The grip drive of a prosthetic hand has a slipping clutch: a tolerance ring, 22 mm inside and 3 mm wide, that lets go at 5 N m. I need the piece that connects this ring to the pinion shaft. It must never slip on the shaft before the ring does.

The shaft seat is 11.55 mm in diameter, hardened steel, with an 8 mm bore through it, and its last 0.3 mm is chamfered. A bronze bush is already pressed into that bore, and turns on a 6 mm pin with 0.05 mm of play. Everything sits in a round pocket 3.5 mm deep in the gear. Your part may not rub on the pocket's floor or stand above the gear's face. The wearer may force the hand open several times a day, so the clutch will slip regularly. One per hand, 50 hands a year.

With 3.5 mm of depth there is no room for a key or a screw, so the hub is a plain ring pressed on the shaft. It is 3.45 mm long, which leaves 0.05 mm over the pocket's floor, and 22 mm outside for the tolerance ring.

The bore is 11.5 mm, 0.05 mm smaller than the shaft. On the hollow shaft that gives about 197 MPa of pressure. With friction 0.12 over 3.15 mm of contact, it holds 0.12 × 197 × π × 11.5² / 2 × 3.15 = 15.5 N m. With the bore made to H6 and the shaft seat to h6, tolerances take at most 0.022 mm of the interference. If they and the roughness halve it, 7.7 N m remains, still above the ring's 5.

The press stretches the bore to about 345 MPa, or 540 MPa combined with the pressure. Mild steel would yield there, so I use 42CrMo4, quenched and tempered to a yield strength of at least 750 MPa, which also stands up to the ring's slipping.

The press also squeezes the hollow shaft: at its 8 mm bore the stress is 2 × 197 × 11.5² / (11.5² − 8²) = 763 MPa, which closes the bore by up to 763 / 210,000 × 8 = 0.03 mm. That would take over half of the bush's play, so the bush is reamed to 6.05 mm after the hub is pressed on.

It is turned in one setting, so bore and outside run true. Chamfers of 0.3 mm on the outside lead it into the tolerance ring.

The part in OpenSCAD (millimetres):

```openscad
// Clutch hub.

$fn = 96;

GEAR_W = 5;
IDLER_HUB = 11.5;
TOLERANCE_RING = [22, 24, 3];
CLUTCH_WEB = 1.5;

module sleeve(bore, outside, length, edge) {
    rotate_extrude()
        polygon([
            [bore / 2, 0],
            [outside / 2 - edge, 0],
            [outside / 2, edge],
            [outside / 2, length - edge],
            [outside / 2 - edge, length],
            [bore / 2, length]
        ]);
}

sleeve(IDLER_HUB, TOLERANCE_RING[0], GEAR_W - CLUTCH_WEB - 0.05, 0.3);
```
